In a floor robot the left drive wheel hangs on a sprung arm, and this part carries the arm. Coordinates run from the robot's centre on the floor: x forward, y left, z up. The arm turns on a 4 mm pin at x 50, z 32 and fills y 102.4 to 145.0 there; it swings down 34 degrees and needs a stop at both ends. Raised, its 72 × 21 mm tyre is centred at x 1, y 115, z 36 and carries up to 26 N. A spring at y 134 pulls from a second 4 mm pin at x −34, z 69 to a peg on the arm at x 50, z 72, and can only be hooked on once the arm is in. The part stands on a floor at z 27.4, screwed from below, under a deck that wants a support at x 58, y 116, z 85.5. A drop switch and two plugged leads also need places. 200,000 a year.

Both pins load the walls at points, so the housing is glass-filled nylon: a box with 2.4 mm walls, open below. Each pin passes through both side walls in 3.96 mm holes that grip it. Side pins in the mould form them.

One rib under the roof stops the arm both ways. Its lower edge meets the arm's back, and its front face meets the peg's plate at 34 degrees. The back slopes by 9 degrees, and the rib pushes square to it. Even at the rib's end nearest the pivot, where that push has a lever of 20.6 mm, the wheel's 26 N at 49 mm gives only 62 N, on a section of 12 × 3 mm.

An 11 mm window in the outer wall lies where the peg stands when the arm hangs by 20 degrees. The spring is hooked on through it. Three bosses take the screws, and two of them have 1 mm pilots that place the housing on the floor. The roof carries the deck's post, the switch's boss and two openings that pass the plugs.

The model, in CadQuery:

```python
"""Left wheel housing."""

from math import acos, atan2, cos, degrees, hypot, radians, sin, tan
import cadquery as cq

DRAFT, TALL = 1, 0.6  # degrees: usual, and on tall walls, which lean so much
MID = 2.4
BOSS = 6.5
PILOT = 2.3
SMALL_BOSS = 5
SMALL_PILOT = 1.75
DECK_SEAT = 85.5  # where the deck's screw cups stand
HOUSING_POST = (58, 116)
FLOOR_TOP = 27.4
PINION, FIRST_WHEEL, FIRST_PINION = (0.5, 12, 0.3), (0.5, 44, -0.3), (0.6, 12, 0.3)  # module, teeth, shift
SECOND_WHEEL, SECOND_PINION, AXLE_WHEEL = (0.6, 50, -0.3), (0.8, 12, 0.3), (0.8, 45, -0.3)
SMALL_FACE = (17, 6.2, 1.5, 2)
AXLE_X = 1
TYRE_D = 72
TYRE_W = 21
TRACK = 230
ARM_Y = TRACK / 2 + TYRE_W / 2 + 0.8
PIVOT, WHEEL_MOTOR_AT, PEG, ANCHOR, DROP = (50, 32), (52, 54), (50, 72), (-34, 69), 34  # x, z; degrees
HOUSING_Y, HOUSING_TOP, HOUSING_SCREWS = (99.6, 147.8), 78.9, [(2, 150.8), (-38, 150.8), (75.9, 121)]
DROP_SWITCH_AT = (12, 141)
DROP_SWITCH_Z = 69.5


def polar(r, angle, about=(0, 0)):
    return about[0] + r * cos(radians(angle)), about[1] + r * sin(radians(angle))


def bearing_of(a, b):
    return degrees(atan2(b[1] - a[1], b[0] - a[0]))


def apart(a, b):
    return a[0] * ((a[1] + b[1]) / 2 + a[2] + b[2])


def meet(a, ra, b, rb, side):
    """Where a shaft stands that is ra from a and rb from b."""
    d = hypot(b[0] - a[0], b[1] - a[1])
    return polar(ra, bearing_of(a, b) + side * degrees(acos((ra**2 + d**2 - rb**2) / (2 * ra * d))), a)


def in_arm(p):
    return p[0] - PIVOT[0], p[1] - PIVOT[1]


AXLE = in_arm((AXLE_X, TYRE_D / 2))
MOTOR = in_arm(WHEEL_MOTOR_AT)
MIDDLE_GEAR = polar(apart(SECOND_PINION, AXLE_WHEEL), 8, AXLE)
FIRST_GEAR = meet(MIDDLE_GEAR, apart(FIRST_PINION, SECOND_WHEEL), MOTOR, apart(PINION, FIRST_WHEEL), 1)
MOTOR_TURN = bearing_of(MOTOR, FIRST_GEAR) + 90
MOTOR_SCREWS = [polar(way * SMALL_FACE[0] / 2, MOTOR_TURN, MOTOR) for way in (1, -1)]
SHOULDER = (*in_arm((10, 56)), 3.2)
PEG_PLATE_R = 3.5


def arm_top(x):
    """The height of the arm's straight back, where the stop rib meets it."""
    slope = radians(bearing_of(SHOULDER, max(MOTOR_SCREWS, key=lambda p: p[1])))
    return PIVOT[1] + SHOULDER[1] + (x - PIVOT[0] - SHOULDER[0]) * tan(slope) + (SHOULDER[2] + 2) / cos(slope)


PEG_DROPPED = polar(PEG[1] - PIVOT[1], 90 + DROP, PIVOT)
RIB_X = PEG_DROPPED[0] - PEG_PLATE_R
PIN_D = 4
WHEEL_LEAD = (24, 105.6)
SWITCH_LEAD = (19.3, 141)
HOOK_WINDOW = (11, *polar(PEG[1] - PIVOT[1], 110, PIVOT))  # across, x, z: at the peg, when the arm hangs by 20 degrees


def housing_solid(inset=0):
    y0, y1 = HOUSING_Y[0] + inset, HOUSING_Y[1] - inset
    x0, x1, x2 = -43 + inset, 62.4 - inset, 73 - inset
    height = HOUSING_TOP - inset - FLOOR_TOP
    main = (
        cq.Sketch()
        .polygon([(x0, y0), (x1, y0), (x1, y1), (x0, y1), (x0, y0)])
        .vertices("<X")
        .fillet(3 - inset)
        .reset()
        .vertices(">X and >Y")
        .fillet(6 - inset)
        .reset()
    )
    # the wing's sloping side runs on into the main body
    xm = 2 * x1 - x2
    wing = (
        cq.Sketch()
        .polygon([(xm, y0), (x2, y0), (x2, 130 - inset), (xm, 134 - inset), (xm, y0)])
        .vertices(">X")
        .fillet(3 - inset)
        .reset()
    )
    floor = cq.Workplane("XY", origin=(0, 0, FLOOR_TOP))
    return (
        floor.placeSketch(main)
        .extrude(height, taper=TALL)
        .union(floor.placeSketch(wing).extrude(height, taper=TALL))
    )


def make_left_wheel_housing():
    roof = HOUSING_TOP - MID
    housing = (
        housing_solid()
        .union(
            cq.Workplane("XY", origin=(0, 0, FLOOR_TOP))
            .pushPoints(HOUSING_SCREWS)
            .circle((BOSS + 0.6) / 2)
            .extrude(9, taper=DRAFT)
        )
        .cut(housing_solid(MID))
    )

    # pilots in the chassis
    for x, y in HOUSING_SCREWS[1:]:
        housing = housing.union(
            cq.Workplane("YX", origin=(x, y, FLOOR_TOP)).circle(BOSS / 2).extrude(1, taper=10)
        )
    housing = housing.cut(
        cq.Workplane("XY", origin=(0, 0, FLOOR_TOP - 1))
        .pushPoints(HOUSING_SCREWS)
        .circle(PILOT / 2)
        .extrude(10)
    )

    # stops the arm both ways
    rib = (
        cq.Workplane("YX", origin=(RIB_X - 5.94, ARM_Y + 1.5, roof))
        .rect(3, 12.12)
        .extrude(roof - 58, taper=TALL)
        .intersect(
            cq.Workplane("XZ", origin=(0, 135, 0))
            .polyline([(0, arm_top(0)), (30, arm_top(30)), (30, roof), (0, roof)])
            .close()
            .extrude(15)
        )
    )
    housing = housing.union(rib)

    # screw bosses with a blind pilot hole
    drop = roof - DROP_SWITCH_Z
    housing = housing.union(
        cq.Workplane("YX", origin=(*DROP_SWITCH_AT, roof))
        .circle((SMALL_BOSS + 0.02 * drop) / 2)
        .extrude(drop, taper=TALL)
    ).cut(
        cq.Workplane("XY", origin=(*DROP_SWITCH_AT, DROP_SWITCH_Z)).circle(SMALL_PILOT / 2).extrude(5.8)
    )
    rise = DECK_SEAT - HOUSING_TOP
    housing = housing.union(
        cq.Workplane("XY", origin=(*HOUSING_POST, HOUSING_TOP))
        .circle((BOSS + 0.02 * rise) / 2)
        .extrude(rise, taper=TALL)
    ).cut(
        cq.Workplane("XY", origin=(*HOUSING_POST, DECK_SEAT - 7.9)).circle(PILOT / 2).extrude(7.9)
    )

    housing = housing.cut(
        cq.Workplane("XZ", origin=(0, 160, 0))
        .pushPoints([PIVOT, ANCHOR])
        .circle((PIN_D - 0.04) / 2)
        .extrude(70)
    ).cut(
        cq.Workplane("XZ", origin=(0, HOUSING_Y[1], 0))
        .center(*HOOK_WINDOW[1:])
        .circle(HOOK_WINDOW[0] / 2)
        .extrude(4)
    )

    # cheeks that aim the drop switch
    x, y = SWITCH_LEAD
    for y0, y1 in ((y - 4.4, y - 3), (y + 3, y + 5)):
        housing = housing.union(
            cq.Workplane("XY", origin=(x - 3, y0, roof - 2.5)).box(6, y1 - y0, 2.5, centered=False)
        )

    # pass the motor's and the switch's plugs
    for (u, v), w in ((WHEEL_LEAD, 7.5), (SWITCH_LEAD, 3.4)):
        housing = housing.cut(
            cq.Workplane("XY", origin=(u, v, roof))
            .box(2 * w, 5.2, MID, centered=(True, True, False))
            .edges("|Z")
            .fillet(0.8)
        )
    return housing


result = make_left_wheel_housing()
```
